- Holds the end of waste backing paper on a winding drum, and lets the operator free the full coil by hand.
- Drum: 36 mm diameter, 60 mm long, with two opposite slots along its whole length, each 4 mm wide and 1.5 mm deep.
- The paper is 44 mm wide and lies 5 to 49 mm from the drum's inner end.
- On the outer end a washer 30 mm across and a screw head stand out 8 mm.
- A cover lies 12.5 mm beyond that end.
- Paper pull: up to 11 N. The coil grows to 107 mm.
- No tools. 60 a year.

Pushed on from the open end, a hairpin needs no thread or latch. It is bent from 2.5 mm spring wire, with one leg for each slot, over the paper's first turn.

The legs start 2 mm from the drum's inner end, so they cross the paper's full width. They should pinch with about 10 N each. Parallel legs, their inner sides 32.6 mm apart against 33 mm over the slot floors, would miss this: each leg would bear only on the drum's outer end, close to the stiff bow, and its tip would stand about 1 mm off the paper. So the free clasp has its legs' inner sides 35 mm apart at the bow, measured as if its corners were sharp (34 mm just below the bends), and the legs lean in straight to 24 mm between the tips. The model shows this free shape. Each tip is then sprung by 4.5 mm, and at about 2.2 N/mm it gives its 10 N. The leg presses on the paper along its inner half, and clears the slot floor at the drum's outer end by about 0.5 mm. The tips are spread by hand over the 30 mm washer, and the fitted legs clear it.

The bow's centre line is 10 mm past the drum's end. With the legs sprung apart on the drum, its middle sags by 0.3 mm toward the screw head. It clears the head by just under 0.5 mm and the cover by just over 1 mm, and gives a finger something to pull. The corners have a 6 mm radius.

On its slot floor, each leg stands 1 mm proud of the drum. Pulling the clasp out takes that away from under the coil, which then slackens and slides off.

The model, in FreeCAD:

```python
"""Liner clasp. A hairpin that is pushed on over the liner's first turn, a leg in each slot.

Drawn free: the legs lean in, from 35 mm apart at the bow (corners taken as sharp) to 24 mm at the tips. z = 0 is the drum's inner end.
"""

import math

import FreeCAD as App
import Part
from FreeCAD import Vector

DRUM_D = 36
DRUM_SLOT = (4, 1.5)
CLASP_WIRE = 2.5
CLASP_Z = (2, 70)
CLASP_R = 6
TIP_X, BOW_X = (DRUM_D / 2 - DRUM_SLOT[1] + CLASP_WIRE / 2 + out for out in (-4.5, 1))  # out: from a leg that lies on its slot floor


def opposite(p):
    return Vector(-p.x, p.y, p.z)


tip, bow = CLASP_Z
leg_tip = Vector(TIP_X, 0, tip)
corner = Vector(BOW_X, 0, bow)
leg_dir = (corner - leg_tip).normalize()

# The bend's ends lie at the same distance from the sharp corner
setback = CLASP_R / math.tan(leg_dir.getAngle(Vector(1, 0, 0)) / 2)
leg_end = corner - leg_dir * setback
bow_end = corner - Vector(setback, 0, 0)
centre = bow_end - Vector(0, 0, CLASP_R)
bend_mid = centre + (corner - centre).normalize() * CLASP_R

path = Part.Wire([
    Part.LineSegment(leg_tip, leg_end).toShape(),
    Part.Arc(leg_end, bend_mid, bow_end).toShape(),
    Part.LineSegment(bow_end, opposite(bow_end)).toShape(),
    Part.Arc(opposite(bow_end), opposite(bend_mid), opposite(leg_end)).toShape(),
    Part.LineSegment(opposite(leg_end), opposite(leg_tip)).toShape(),
])
profile = Part.Wire([Part.makeCircle(CLASP_WIRE / 2, leg_tip, leg_dir)])  # square to the leaning leg
clasp = path.makePipeShell([profile], True, False)

result = clasp
Part.show(result)
```
